The aluminium link along each thigh of a lifting exoskeleton needs a smooth outer cover, so that neither clothing nor parcels catch on it or on the screw at its lower joint, and the same piece has to fit both legs, 600 a year. Measured down from the link's hinge axis and outward from its centre line, the link's flat outer face is at 9.5 mm, its body is 17 mm deep from front to back with square edges, its end is a disc of 16 mm radius centred 181 mm down, and the joint's screw head there stands 1.8 mm proud. M3 threads, 8 mm deep, lie in the outer face 150 and 163 mm down; the cover must start at least 35 mm below the hinge and stay within 32 mm outward, and it meets sweat, rain and knocks.

At 600 a year one mould should pay, provided that it serves both legs. The cover is therefore symmetrical from front to back. PA6 takes the knocks; walls are 1.8 mm, and the sides have 1 degree of draft to leave the core.

It runs from 44 to 212 mm below the hinge. Above, it is a slim cap whose inside lies 0.2 mm off the link's face. Below, it widens to about 37 mm round the disc and swells to 23.5 mm outward, well clear of the screw head. Its rim steps inward there, so that it wraps almost the whole edge of the disc. At least 0.25 mm of side clearance is left for it to slip on, and outer edges are rounded at 3 mm. The inner edges are rounded at only 0.5 mm. The 1.2 mm that an even wall would give them cuts about 0.15 mm into the link's square edges, and the cap does not seat; 0.5 mm clears the link by 0.1 mm and leaves 1.5 mm of wall at the corner.

Two wells sink through the swelling to floors that rest on the link, so M3 x 8 screws hold with 6.2 mm of thread and their heads lie out of reach.

The part in FreeCAD (millimetres):

```python
"""Link cover."""

import FreeCAD as App
import Part
from FreeCAD import Vector
import math

WALL, DRAFT = 1.8, 1  # mouldings
CLEAR = {2.5: 2.9, 3: 3.4, 4: 4.5, 5: 5.5}  # clearance holes
LINK_W = 19
LINK_D = 17
LINK_END_R = 16
COVER_SCREWS = [(0, -150), (0, -163)]
COVER_PROFILE = [(-14, -30), (-14, -212.4), (4, -212, 10), (23.5, -194, 14), (23.5, -132, 40), (11.5, -89, 60), (11.5, -30)]
COVER_RIM = [(3.9, -44), (3.9, -136, 14), (-9, -151, 6), (-9, -230), (40, -230), (40, -43.2)]


def tan(angle):
    return math.tan(math.radians(angle))


def symmetric(half):
    """The whole outline from its right half, which runs from the bottom up."""
    return [*half, *[(-x, *rest) for x, *rest in reversed(half)]]


def outline(points, inset=0):
    """The wire through corners (x, y) or (x, y, radius), moved inward by inset."""
    spots = [Vector(p[0], p[1], 0) for p in points]
    sense = math.copysign(1, sum(a.cross(b).z for a, b in zip(spots, spots[1:] + spots[:1])))
    corners = []
    for k, point in enumerate(points):
        come = (spots[k] - spots[k - 1]).normalize()
        go = (spots[(k + 1) % len(spots)] - spots[k]).normalize()
        turn = math.atan2(come.cross(go).z, come.dot(go))
        left = Vector(0, 0, 1).cross(come + go).normalize()
        tip = spots[k] + left * (sense * inset / math.cos(turn / 2))
        radius = max(point[2] - inset * sense * math.copysign(1, turn), 0.3) if point[2:] and point[2] else 0
        reach = radius * abs(math.tan(turn / 2))
        middle = tip + left * math.copysign(radius / math.cos(turn / 2) - radius, turn)
        corners.append((tip - come * reach, middle, tip + go * reach, radius))
    edges = []
    for (start, middle, end, radius), following in zip(corners, corners[1:] + corners[:1]):
        if radius:
            edges.append(Part.Arc(start, middle, end).toShape())
        if (following[0] - end).Length > 1e-6:
            edges.append(Part.LineSegment(end, following[0]).toShape())
    return Part.Wire(edges)


def prism(points, z0, z1, plane, inset=0, draft=0):
    """The outline raised from z0 to z1; with draft it narrows toward z1."""
    foot = outline(points, inset)
    foot.Placement = plane * App.Placement(Vector(0, 0, z0), App.Rotation())
    if not draft:
        return Part.Face(foot).extrude(plane.Rotation.multVec(Vector(0, 0, z1 - z0)))
    top = outline(points, inset + abs(z1 - z0) * tan(draft))
    top.Placement = plane * App.Placement(Vector(0, 0, z1), App.Rotation())
    return Part.makeLoft([foot, top], True, True)


def edges_between(shape, chosen):
    """The edges where the faces that "chosen" picks meet the others."""
    edges = [edge for face in shape.Faces if chosen(face) for edge in face.Edges]
    return [edge for edge in edges if sum(edge.isSame(other) for other in edges) == 1]


def faces_sideways(face):
    u0, u1, v0, v1 = face.ParameterRange
    return abs(face.normalAt((u0 + u1) / 2, (v0 + v1) / 2).y) > 0.5


BEHIND = App.Placement(Vector(0, 0, 0), App.Rotation(Vector(1, 0, 0), 90))  # x across, y up, z rearward
SIDEWAYS = App.Placement(Vector(0, 0, 0), App.Rotation(Vector(1, 1, 1), 120))  # x forward, y up, z outward
COVER_SEAT = LINK_W / 2 + WALL


def link_cover_body(inset):
    narrow, wide = LINK_D / 2 + WALL + 0.7, LINK_END_R + WALL + 0.7
    half = [(wide - 4, -220), (wide, -190, 30), (wide, -165, 30), (narrow, -128, 40), (narrow, -25)]
    body = prism(symmetric(half), -15, 30, SIDEWAYS, inset, DRAFT)
    body = body.common(prism(COVER_PROFILE, -30, 30, BEHIND, inset))
    sides = edges_between(body, faces_sideways)
    rounded = [e for e in sides if e.CenterOfMass.x > -11 and e.CenterOfMass.z < -33]
    body = body.makeFillet(0.5 if inset else 3, rounded)  # inside, they clear the link's square edges
    seat = COVER_SEAT - inset
    for y, z in COVER_SCREWS:  # screw wells
        body = body.cut(Part.makeCone(3.1 + 0.8 * inset, 3.3 + 0.8 * inset, 30 - seat, Vector(seat, y, z), Vector(1, 0, 0)))
    return body


cover = link_cover_body(0).cut(link_cover_body(WALL))
cover = cover.common(prism(COVER_RIM, -30, 30, BEHIND))
for y, z in COVER_SCREWS:
    start = LINK_W / 2 - 1
    cover = cover.cut(Part.makeCylinder(CLEAR[3] / 2, COVER_SEAT + 1 - start, Vector(start, y, z), Vector(1, 0, 0)))

result = cover
Part.show(result)
```
